- Yearly number: 3,000. The part is the pivot of a robot's tipping tray; it turns with the tray through 60°, thousands of times a day, without grease.
- Datum: the outer face of the rear bearing block, measured along the axis.
- Two polymer bushes, 10 mm bore and 9 mm long, lie at the outer ends of a bearing span of 94.45 mm; the front block's outer face is at 94.45.
- Two steel arms, reamed to 10 mm, sit between the bushes, from 10.3 to 85.3 mm. Each has an M5 set screw that bears on the part.
- The arms stand 1.3 mm clear of the rear bush and 0.15 mm clear of the front one. The part must hold them at the front block, to 0.15 mm either way: a home sensor with a range of 2 mm faces the front arm at 0.9 mm, and a slide of 1.3 mm to the rear would open that gap to 2.2 mm.
- It is pushed in from the front after the arms are in place, and must not creep out.
- Load to allow for: 400 N at the rear bush.

Polymer bushes running dry wear quickly on a rough shaft, so the part is C45 steel, turned and then ground to 9.97 mm. That slides into both arms and runs freely in the bushes.

The load passes from the arm's face to the middle of the bush over about 6 mm: 400 N x 6 mm = 2.4 N m, which makes 25 MPa in a 10 mm shaft. Strength is ample. The pressure on the bush, 400 / (10 x 9) = 4.4 MPa, is the figure that matters.

Both arms and both bushes have the same bore, and the part slides through all four. It is therefore plain, with a groove near each end for a bought clip. The grooves are 8 mm in diameter and 1.05 mm wide, with inner faces 95.9 mm apart. This is the blocks' 94.45 mm plus 1.3 mm at the rear clip and 0.15 mm at the front one. The set screws fix the arms to the part, so the front clip stops them after 0.15 mm to the rear, and the front bush after 0.15 mm to the front; the rear clip stays clear. This depends on where the part is set: 0.15 mm shims go between the front clip and its block, and between the front arm and its bush, while the set screws are tightened. The 0.8 mm chamfers lead it through the bushes.

The model, in FreeCAD:

```python
"""Hinge shaft, along z about its middle, which lies 46.65 mm in front of the rear block's outer face.

The y figures count forward from the robot's middle; the rear block's outer face is at 42.7 there.
"""

import FreeCAD as App
import Part
from FreeCAD import Vector

ARM_Y = (58, 123)
ARM_T = 10
HINGE_D = 10
FRAME_T = 3
HINGE_BLOCK = (22, 44, 5)
BUSH_FLANGE = 1
HINGE_PLAY = (1.3, 0.15)  # free at the rear bush, set at the front one
SLIP = 0.03
CHEEK_Y = [y + s * (ARM_T / 2 + play + BUSH_FLANGE + FRAME_T) for s, y, play in zip((-1, 1), ARM_Y, HINGE_PLAY)]  # outer faces
CLIP_Y = [y + s * (HINGE_BLOCK[2] + play) for s, y, play in zip((-1, 1), CHEEK_Y, HINGE_PLAY)]
CLIP_SPAN = CLIP_Y[1] - CLIP_Y[0]

length = CLIP_SPAN + 8
shaft = Part.makeCylinder((HINGE_D - SLIP) / 2, length, Vector(0, 0, -length / 2))
shaft = shaft.makeChamfer(0.8, [e for e in shaft.Edges if isinstance(e.Curve, Part.Circle)])
for s in (1, -1):  # grooves for DIN 6799 8
    base = Vector(0, 0, s * (CLIP_SPAN + 1.05) / 2 - 1.05 / 2)
    groove = Part.makeCylinder(HINGE_D, 1.05, base).cut(Part.makeCylinder(4, 1.05, base))
    shaft = shaft.cut(groove)

result = shaft
Part.show(result)
```
